Ends each digit of a robot hand, where the tendon turns back round a pulley. Datum: the last segment's rear cross pin; x to the tip, y across, z to the digit's back; mm.

- Last segment: a 2 mm cross pin at x 10.5, z 0, in a slot 4.4 wide. Two abutments face the tip at x 12.2, from y 2.2 to 5.5 on each side and z −8.9 to −5.4. Its back rail ends at x 20, z 7.5.
- Pulley: a flanged bearing 4 × 9 × 2.5, flange 10.3, on an upright 4 mm axle 8 long, centred at x 17.6, z −4.5. Only its inner ring may be touched.
- Load: the tendon pulls the pulley toward the palm with 182 N, and 280 N in a hard tug.
- A rubber pad, 14.4 wide and ending at x 27.3, is bonded below z 5.7 and needs backing.
- 300 a year.

The pull acts 4.5 mm below the cross pin, so the pin alone would let the part swing. A heel under the pulley bears on the two abutments, about 7.3 mm below the pin, and takes 4.5 / 7.3 = 62% of the pull. That is 173 N on 2 × 3.1 × 2.45 = 15.2 mm² in a hard tug, or 11.4 MPa; the fork's notches see more and need a load test.

The pulley lies in a fork with a gap of 3.1 mm. Small hubs of 5.2 mm meet only the inner ring, with 0.1 mm of play on each side. The fork's lower cheek is about as wide as the pulley's flange, so the pad presses on the cheek and not on the bearing.

A tongue 4.1 mm wide enters the segment's slot. Above, a plate 1.7 mm thick backs the pad and carries on the line of the rail, reaching 1.4 mm past the pad. It has a blind 3 mm hole.

Fork, tongue and plate undercut each other, so the part is printed from powder, and its pin holes are reamed.

The part in CadQuery (millimetres):

```python
"""Nail. Ends the digit: a tongue on the last pin, the fork for the tip's pulley with its heel, and the nail plate."""

import cadquery as cq

SHAFT_CHAMFER = 0.3
PRINTED_PLAY = 0.2
TIP_PULLEY_BORE, TIP_PULLEY_WIDTH = 4, 2.5  # F684: its static rating is 227 N, and the tendon's peak pull puts 182 N on it
SPAN = 10.5  # between the two sector pins of a segment
SLOT = 2.2
TEETH_TO = 5.5
RAIL_TOP = 7.5
RAIL_END = 20
PULLEY_PLAY = 0.1
PIN = 2
PRESS, REAM_STOCK = 0.03, 0.02  # a pin's interference; what a printed hole leaves for the reamer
PIN_HOLE = PIN - PRESS - REAM_STOCK
TONGUE, TONGUE_R = SLOT - 0.15, 2.3
SHOE_PLAY = 0.1
NAIL_HALF, NAIL_END, NAIL_FOOT, NAIL_CORNER = 7.2, 28.7, 5.7, 6.5
NAIL_HOLE_X, NAIL_HOLE, NAIL_HOLE_DEPTH, NAIL_BOSS_R = 21, 3, 4.4, 2.6
TIP_X, TIP_Z, TIP_ROOM, TIP_GAP, TIP_HUB = 17.6, -4.5, 5.4, 1.55, 5.2
FORK_R, FORK_TOP, FORK_LIP, TIP_CHEEK_R, TIP_CHEEK, TIP_AXLE_FROM, TIP_AXLE_LENGTH = 5.2, 1.2, 0.6, 3.1, 4, -3.9, 8
HEEL_X = 12.2
HEEL_T = 2
NECK_X = 9.7
NAIL_TOP, NAIL_DROOP, NAIL_SEAM = RAIL_TOP - 0.1, 0.7, 0.25
NAIL_TONGUE = [(NECK_X, 0), (NECK_X, TIP_Z - TIP_CHEEK), (RAIL_END - 1, TIP_Z - TIP_CHEEK), (RAIL_END - 1, NAIL_FOOT), (RAIL_END + 1, NAIL_FOOT), (RAIL_END + 1, NAIL_TOP),
               (12.8, NAIL_TOP), (12.8, TONGUE_R), (SPAN, TONGUE_R)]


def side(y):
    """The plane of side views at y; an extrusion from it runs toward -y."""
    return cq.Workplane("XZ", origin=(0, y, 0))


def level(z, x=0):
    return cq.Workplane("XY", origin=(x, 0, z))


def turned(profile, z):
    """A solid of revolution about the tip pulley's axis through the points (r, z), from the height z."""
    return cq.Workplane("XZ", origin=(TIP_X, 0, z)).polyline(profile).close().revolve(360, (0, 0), (0, 1))


nail = side(TONGUE).polyline(NAIL_TONGUE).close().extrude(2 * TONGUE)
nail = nail.union(side(TONGUE).center(SPAN, 0).circle(TONGUE_R).extrude(2 * TONGUE))

plate = (
    level(NAIL_FOOT, RAIL_END + NAIL_SEAM)
    .box(NAIL_END - RAIL_END - NAIL_SEAM, 2 * NAIL_HALF, NAIL_TOP - NAIL_FOOT, centered=(False, True, False))
    .edges("|Z and >X")
    .fillet(NAIL_CORNER)
)
nail = nail.union(plate)

# The plate's back falls toward the tip
droop = (
    side(NAIL_HALF)
    .moveTo(NAIL_HOLE_X, NAIL_TOP)
    .lineTo(NAIL_HOLE_X + 1, NAIL_TOP)
    .tangentArcPoint((NAIL_END, NAIL_TOP - NAIL_DROOP), relative=False)
    .lineTo(NAIL_END, NAIL_TOP + 1)
    .lineTo(NAIL_HOLE_X, NAIL_TOP + 1)
    .close()
    .extrude(2 * NAIL_HALF)
)
nail = nail.cut(droop)

# The fork: a disc over the pulley, a cheek under it, and a hub on each for its inner ring
nail = nail.union(level(TIP_Z, TIP_X).circle(FORK_R).extrude(FORK_TOP - TIP_Z))
nail = nail.union(level(TIP_Z + TIP_GAP, NAIL_HOLE_X).circle(NAIL_BOSS_R).extrude(NAIL_FOOT - TIP_Z - TIP_GAP))

# Under the tip's pulley, as wide as its flange: the pad bears on it, and not on the pulley
fork_cheek = turned(
    [(0, -TIP_GAP), (FORK_R, -TIP_GAP), (FORK_R, -TIP_GAP - FORK_LIP), (TIP_CHEEK_R, -TIP_CHEEK), (0, -TIP_CHEEK)], TIP_Z
)
nail = nail.union(fork_cheek)

heel = (
    level(TIP_Z - TIP_CHEEK)
    .polyline([
        (HEEL_X + SHOE_PLAY, 0),
        (HEEL_X + SHOE_PLAY, TEETH_TO - PRINTED_PLAY),
        (HEEL_X + HEEL_T, TEETH_TO - PRINTED_PLAY),
        (TIP_X - 1, TIP_CHEEK_R - 0.3),
        (TIP_X, 0),
    ])
    .mirrorX()
    .extrude(TIP_CHEEK - TIP_GAP)
)
nail = nail.union(heel)

nail = nail.cut(level(TIP_Z - TIP_GAP, TIP_X).circle(TIP_ROOM).extrude(2 * TIP_GAP))
hub_height = TIP_GAP - TIP_PULLEY_WIDTH / 2 - PULLEY_PLAY
nail = nail.union(level(TIP_Z + TIP_GAP, TIP_X).circle(TIP_HUB / 2).extrude(-hub_height))
nail = nail.union(level(TIP_Z - TIP_GAP, TIP_X).circle(TIP_HUB / 2).extrude(hub_height))

axle = (
    level(TIP_Z + TIP_AXLE_FROM + TIP_AXLE_LENGTH, TIP_X)
    .circle((TIP_PULLEY_BORE - PRESS - REAM_STOCK) / 2)
    .extrude(-2 * TIP_AXLE_LENGTH)
)
nail = nail.cut(axle)

# The chamfer at the mouth of the axle's hole
lead_in = turned(
    [(0, 0), (TIP_PULLEY_BORE / 2 + SHAFT_CHAMFER, 0), (TIP_PULLEY_BORE / 2 - 0.1, SHAFT_CHAMFER + 0.1), (0, SHAFT_CHAMFER + 0.1)],
    TIP_Z - TIP_CHEEK,
)
nail = nail.cut(lead_in)

nail = nail.cut(side(0).center(SPAN, 0).circle(PIN_HOLE / 2).extrude(2 * TONGUE, both=True))
nail = nail.cut(level(NAIL_TOP, NAIL_HOLE_X).circle(NAIL_HOLE / 2).extrude(-NAIL_HOLE_DEPTH))

result = nail
```
